This is the bottom of a sheet-steel breaker cabinet that stands on a generator set's deck with about 130 kg of switchgear; sixteen 240 mm² site cables rise through it, and 150 are made a year. The datum is the outer face of the cabinet's back wall, on its centre line: the back wall is 2 mm thick, the side walls are 446 mm apart inside, and the cabinet is 450 mm deep, with a removable cover in front. The deck below has a cable opening 396 mm wide and 240 mm deep, centred 185 mm from the datum, M10 nuts at 40 and 410 mm from it, 205 mm to each side, and another at 350 mm, 125 mm to the right seen from the front, for the earth connection to the skid.

The cable opening takes most of this floor's width and leaves strips only 25 mm wide at its sides. As a flat 2 mm sheet those would be floppy. I fold 18 mm flanges up on all four edges, so that each strip becomes an angle, and the flanges give the welds to back and sides something to lie against. In front, where no wall is welded on, the flange keeps the edge straight behind the cover.

It is laser-cut and folded from DC01, 446 mm wide and 448 mm deep, to fit between the walls. The opening matches the deck's, with 15 mm corners, so no edge stands out into the cables' way.

Five 11 mm holes let M10 bolts reach the nuts with 0.5 mm of play a side. Four hold the cabinet down. The fifth is for the earth bolt, where the coating is masked so that metal meets metal.

CAD program (build123d, mm):

```python
"""Breaker cabinet floor."""

import math
from build123d import *

def about(size, middle=0):
    """The two ends of a size that is centred on a place."""
    return middle - size / 2, middle + size / 2


def corners(u, v, at=(0, 0)):
    return [(a, b) for a in about(u, at[0]) for b in about(v, at[1])]


NEAR, FAR = SIDES = (-1, 1)  # the two faces of a sheet
CLEARANCE = {4: 4.5, 5: 5.5, 6: 6.6, 6.3: 7, 8: 9, 10: 11, 12: 13.5, 16: 17.5, 20: 22}
CABLE_WELL, CABLE_WELL_T = (250, 406, 120), 3  # it sinks the gland plate under the breaker cabinet
CABLE_HOLE = [size - 2 * CABLE_WELL_T - 4 for size in CABLE_WELL[:2]]
SHEET = 2  # also the inside radius of its bends
CABINET = (450, 920, 450)
CABINET_FEET, CABLE_HOLE_X = corners(370, 410, (225, 0)), 185
BOX_FLANGE = 18
BOX_SCREW_IN = 11
PILOT_HOLE = 3.8  # for tapping screws 4.8
SKID_EARTH = (350, 125)
X, Y, Z = Vector(1, 0, 0), Vector(0, 1, 0), Vector(0, 0, 1)
CUT = Mode.SUBTRACT


def block(xs, ys, zs, radius=0, along=None, mode=Mode.ADD):
    """A box between limits; its edges along one axis, or all of them, may be rounded."""
    low, high = zip(*(sorted(limits) for limits in (xs, ys, zs)))
    box = Solid.make_box(*(b - a for a, b in zip(low, high)), Plane(low))
    if radius:
        box = box.fillet(radius, box.edges().filter_by(along) if along else box.edges())
    add(box, mode=mode)


def bosses(places, way, diameter, length, mode=Mode.ADD):
    add([Solid.make_cylinder(diameter / 2, length, Plane(tuple(at), z_dir=way)) for at in places], mode=mode)


def drill(places, way, diameter, depth):
    bosses(places, way, diameter, depth, CUT)


def folded(points, t, radius):
    """Section of a bent sheet from the corners of its middle line and the inside radius."""
    ways = [(Vector(b) - Vector(a)).normalized() for a, b in zip(points, points[1:])]
    normals = [Z.cross(way) for way in ways]
    mitres = [normals[0], *((a + b) / (1 + a.dot(b)) for a, b in zip(normals, normals[1:])), normals[-1]]
    turns = [math.copysign(1, a.cross(b).Z) for a, b in zip(ways, ways[1:])]
    with BuildSketch() as sketch:
        with BuildLine():
            faces = {side: [Vector(p) + m * side * t / 2 for p, m in zip(points, mitres)] for side in SIDES}
            for side, face in faces.items():
                FilletPolyline(*face, radius=[radius + t * (turn != side) for turn in turns])
            for end in (0, -1):
                Line(faces[NEAR][end], faces[FAR][end])
        make_face()
    return sketch.sketch


def flange(a, b, out, up, depth, t=SHEET, lip=0):
    """Folds a flange toward up along the outer corner line a to b. The flat sheet ends 2 t short of that line; out points away from it."""
    a, b = Vector(a), Vector(b)
    line = [(-2.5 * t, t / 2), (-t / 2, t / 2)] + ([(-t / 2, depth - t / 2), (-lip, depth - t / 2)] if lip else [(-t / 2, depth)])
    extrude(Plane(a, x_dir=out, z_dir=out.cross(up)) * folded(line, t, t), (b - a).length, dir=(b - a).normalized())


def pan(xs, ys, depth, t=SHEET, sides="LRBT", lip=0):
    """A sheet on z = 0 with flanges folded up at its left, right, bottom and top, relieved at the corners. Left and right may have a return lip."""
    x0, x1, y0, y1 = (edge + way * 2 * t * (side in sides) for edge, way, side in zip((*xs, *ys), (1, -1, 1, -1), "LRBT"))
    block((x0, x1), (y0, y1), (0, t))
    for side, x, out in (("L", xs[0], -X), ("R", xs[1], X)):
        if side in sides:
            flange((x, y0), (x, y1), out, Z, depth, t, lip)
    for side, y, out in (("B", ys[0], -Y), ("T", ys[1], Y)):
        if side in sides:
            flange((x0, y), (x1, y), out, Z, depth, t)


def box_end(size, screwed=True):
    """A pan welded to the cabinet's back and sides: y from the back to the cover, z inward. A cover may screw into its front flange."""
    width, _, depth = size
    pan(about(width - 2 * SHEET), (SHEET, depth), BOX_FLANGE)
    if screwed:
        drill([(x, depth, BOX_SCREW_IN) for x in about(width - 80)], -Y, PILOT_HOLE, SHEET)


with BuildPart() as floor:
    box_end(CABINET, screwed=False)
    block(about(CABLE_HOLE[1]), about(CABLE_HOLE[0], CABLE_HOLE_X), (0, SHEET), 15, Axis.Z, CUT)
    drill([(-y, x, 0) for x, y in (*CABINET_FEET, SKID_EARTH)], Z, CLEARANCE[10], SHEET)

result = floor.part
```
